- Job: hide and protect a camera's cable where it crosses the pivot of a drone's gimbal.
- The cable is a loose bundle of fine coax, 1.1 mm thick. It comes out of the yoke's flat outer face 9.1 mm behind the pivot's axis, through a 3.6 mm hole with a rubber grommet sunk 0.3 mm below the face, runs forward along the face, and goes back in through the hollow pivot, 1.8 mm wide and lined to 1.4 mm.
- It twists there whenever the camera tilts, and needs 1.5 mm of free height above the face.
- A bearing flange, 7.2 mm across, lies flush in the face round the pivot.
- Yoke outline to match, from the axis: 4.8 mm radius in front, narrowing slightly to 4.4 mm half height at 11.2 mm behind.
- Handling loads only; keep it light. Black, like the yoke.
- Quantity: 500,000 a year.

The cable needs a tunnel, so the cover is a shallow tray, moulded in black PC-ABS and glued on by its rim.

It stands 2.5 mm high. The hollow is 1.55 mm deep, just over the free height that the cable asks for, and 0.95 mm of plastic is left outside it. The hollow runs the whole length from the cable's exit to the pivot, without ribs, because the bundle shifts as the camera tilts.

The side wall is 1.15 mm thick. In front that puts its inner face 3.65 mm from the axis, just outside the bearing's 3.6 mm flange, so the rim and its glue land on the yoke and not on the bearing. At the back the rim does not clear the cable's hole: its inner face is 10.05 mm behind the axis and the hole reaches 10.9 mm, so 0.85 mm of the rim hangs over it, and glue there could run onto the cable. So a notch 4 mm wide and 0.2 mm deep crosses the middle of the rear rim. This stretch stays dry: the notch holds it off the yoke and shows where the glue must stop, 0.4 mm clear of the hole. The slit that it leaves is too thin for the cable to slip out. The outer edge has a 0.5 mm chamfer.

The model, in OpenSCAD:

```openscad
/*
Idler cover.

The pivot's axis runs along x, at y = -55.5 and z = 4; the front is toward -y.
The rim lies on the yoke's outer face at x = -16.9, and the cover stands out from it toward -x.
*/

$fn = 96;
eps = 0.01;

TILT_Y = -55.5;
GIMBAL_Z = 4;
IDLER_D = 9.6;
ARM_HALF = 5;
YOKE_RIGHT = [-16.9, -14.9];
COVER_ENDS = [-19.4, 17.9];

YOKE_KNEE = -44;
DRY_W = 4;  // the notch that keeps the rear rim free of glue over the cable's hole
DRY_DEPTH = 0.2;

WALL = 1.15;
FLOOR = 0.95;
CHAMFER = 0.5;

// A side housing in y and z: round in front, tapering to the yoke's knee.
// Each corner is [y, z, radius], counterclockwise.
function side_outline(d) = let (r = d / 2) [
    [TILT_Y - r, GIMBAL_Z - r, r - 0.3],
    [TILT_Y + 3, GIMBAL_Z - r, 3],
    [YOKE_KNEE - 0.3, GIMBAL_Z - ARM_HALF + 0.6, 1.5],
    [YOKE_KNEE - 0.3, GIMBAL_Z + ARM_HALF - 0.6, 1.5],
    [TILT_Y + 3, GIMBAL_Z + r, 3],
    [TILT_Y - r, GIMBAL_Z + r, r - 0.3]
];

function xy(p) = [p[0], p[1]];
function unit(v) = v / norm(v);

// The centre of the arc that rounds corner k.
function arc_centre(points, k) =
    let (
        n = len(points),
        p = xy(points[k]),
        a = unit(p - xy(points[(k + n - 1) % n])),
        b = unit(xy(points[(k + 1) % n]) - p)
    )
    p + [-(a[1] + b[1]), a[0] + b[0]] * points[k][2] / (1 + a * b);

// The outside, with its outer face chamfered.
module body(points) {
    hull()
        for (k = [0 : len(points) - 1])
            translate(arc_centre(points, k)) {
                r = points[k][2];
                translate([0, 0, COVER_ENDS[0]])
                    cylinder(h = CHAMFER, r1 = r - CHAMFER, r2 = r);
                translate([0, 0, COVER_ENDS[0] + CHAMFER])
                    cylinder(h = YOKE_RIGHT[0] - COVER_ENDS[0] - CHAMFER, r = r);
            }
}

// A convex outline drawn in by that much.
module inset(points, by) {
    hull()
        for (k = [0 : len(points) - 1])
            translate(arc_centre(points, k))
                circle(r = points[k][2] - by);
}

// sketches in y and z, carried along x
rotate([90, 0, 90])
    difference() {
        body(side_outline(IDLER_D));

        translate([0, 0, COVER_ENDS[0] + FLOOR])
            linear_extrude(height = YOKE_RIGHT[0] - COVER_ENDS[0] - FLOOR + eps)
                inset(side_outline(IDLER_D), WALL);

        // the notch runs from the hollow out through the rear rim
        translate([YOKE_KNEE - 2, GIMBAL_Z - DRY_W / 2, YOKE_RIGHT[0] - DRY_DEPTH])
            cube([2, DRY_W, DRY_DEPTH + eps]);
    }
```
